Under the nose of a drone hangs a camera ball, 126 mm in diameter, with its centre 28 mm below the flat belly and 3 mm of sway in every direction. On the ground its 32 mm window is parked facing aft, 56 mm behind the ball's vertical axis and centred 39 mm below the belly. We need a fixed fairing behind the ball that smooths the airflow and keeps rotor-blown grit off the parked window. A round collar, 142 mm in diameter and on the ball's axis, stands 2 mm proud of the belly and can locate it. To leave the camera its view, stay within 75 mm of the belly and 180 mm of the axis. Rain must not collect inside. Sixty a year.

The fairing has to wrap round a sphere on one side and taper off on the other, in small numbers, so I sinter it from PA12 with a 1.2 mm wall.

It goes down in two steps, 104 mm wide to 36 mm below the belly and 84 mm wide to 60 mm, with round tails and 5 mm edges. The parked window reaches 55 mm down, and 58 mm when the ball sways down by 3 mm, so the lower step covers it with 2 mm to spare. A step of 50 mm would take less of the view aft, but would leave the window's lowest 5 mm uncovered, where grit can reach it; 75 mm is allowed.

The front is hollowed to a 66 mm radius about the ball's axis, which is the ball plus its 3 mm of sway. A recess of 142.3 mm at the top fits round the rear quarter of the collar, and the open rim is bonded to the belly. The collar sets the part's distance from the ball, but doesn't stop it from sliding aft or turning: hold it forward against the collar, with its tail on the drone's centre line, until the glue has set. A 4 mm hole in the lower step drains it.

CAD program (build123d, mm):

```python
"""Turret base. Fairs the ball in from behind in two steps, and shelters its stowed window; the collar under the belly sets its distance from the ball.

z is up from the ground, with the belly at 232; y is aft, and the ball's centre is at TURRET_AT.
"""

from build123d import *

Z = Vector(0, 0, 1)
CUT = Mode.SUBTRACT
BELLY_Z = 232
DRAIN_D = 4
TURRET_AT = Vector(0, -818, 204)
BALL_R = 63
COLLAR_Z = 26
BASE_BACK, BASE_STEPS, BASE_WALL = 76, ((104, 196), (84, 172)), 1.2  # the stepped base behind the ball: width and underside of each step
WELL_D = 142
SWAY = 3


def rod(start, way, long, d):
    return Solid.make_cylinder(d / 2, long, Plane(start, z_dir=way))


def drill(holes):
    if holes:
        add([rod(Vector(at) - way, way, depth + 1, d) for at, way, d, depth in holes], mode=CUT)


def base_body(inset):
    with BuildPart() as body:
        for wide, low in BASE_STEPS:
            with BuildSketch(Plane.XY.offset(low + inset)):
                with Locations((0, TURRET_AT.Y + BASE_BACK / 2)):
                    SlotCenterToCenter(BASE_BACK, wide - 2 * inset, rotation=90)
            extrude(amount=BELLY_Z - 0.1 - low)
            fillet(body.edges().group_by(Axis.Z)[0], 5 - inset)
        add([rod(TURRET_AT - Z * 50, Z, 100, 2 * (BALL_R + SWAY + inset)), rod(TURRET_AT + Z * (COLLAR_Z - 0.3 - inset), Z, 20, WELL_D + 0.3 + 2 * inset)], mode=CUT)
    return body.part


outside, room = base_body(0), base_body(BASE_WALL)
with BuildPart() as base:
    add(outside)
    add(room, mode=CUT)
    drill([((0, TURRET_AT.Y + BASE_BACK + 20, BASE_STEPS[1][1]), Z, DRAIN_D, 3)])

result = base.part
```
